A robot shows its state by two glowing windows in its painted steel front. Please design the piece that closes a window and spreads the light; 400 a year, two per robot.

Datum is the robot's upright axis, with heights from the floor. The steel is curved to an inside radius of 278.8. Each window is 18 high, centred at height 261, and runs from 16 to 56 degrees off straight ahead. The steel's curve ends at 63 degrees. Inside, there is free height from 230 to 298. An LED strip 190 long and 10 high is stuck to the piece's back.

No fixing may show outside. Expect cleaning cloths, fingers, and temperature changes of 30 K.

Dots of light must blur into a band, so the material is opal: acrylic sheet, 2 thick. It is laser cut flat and bent hot over a form to an outside radius of 278.6, so that it follows the steel. The curve is about one axis, and a simple form is enough.

It lies behind the window and is glued there. At 28 high and 42 degrees long it overlaps the opening by 5 on every side, which gives the glue its land and hides the edge.

Over its length of about 204, acrylic grows some 0.36 more than steel for 30 K. A stiff joint would load the sheet, so the adhesive is elastic.

The model, in CadQuery:

```python
"""Light diffuser. The robot's axis is z, and straight ahead is -Y. Drawn with its lower edge at z = 0 and its middle straight ahead; on the robot that edge is at height 247, and the piece is turned 36 degrees to the left or right."""

import math
import cadquery as cq

SHELL_T = 1.2  # thickness of the steel front
BASE_R = 280
DIFFUSER_T, DIFFUSER_H, DIFFUSER_SPAN = 2, 28, 42
DIFFUSER_GLUE = 0.2
SHELL_R = BASE_R - SHELL_T
DIFFUSER_R = SHELL_R - DIFFUSER_GLUE
radius = DIFFUSER_R
t = DIFFUSER_T
start = -DIFFUSER_SPAN / 2
end = DIFFUSER_SPAN / 2
z0 = 0
z1 = DIFFUSER_H


def point(r, angle):
    """Point at radius r, angle degrees from straight ahead."""
    a = math.radians(angle)
    return (r * math.sin(a), -r * math.cos(a))


middle = (start + end) / 2
sheet = (
    cq.Workplane("XY", origin=(0, 0, z0))
    .moveTo(*point(radius, start))
    .threePointArc(point(radius, middle), point(radius, end))
    .lineTo(*point(radius - t, end))
    .threePointArc(point(radius - t, middle), point(radius - t, start))
    .close()
    .extrude(z1 - z0)
)

result = sheet
```
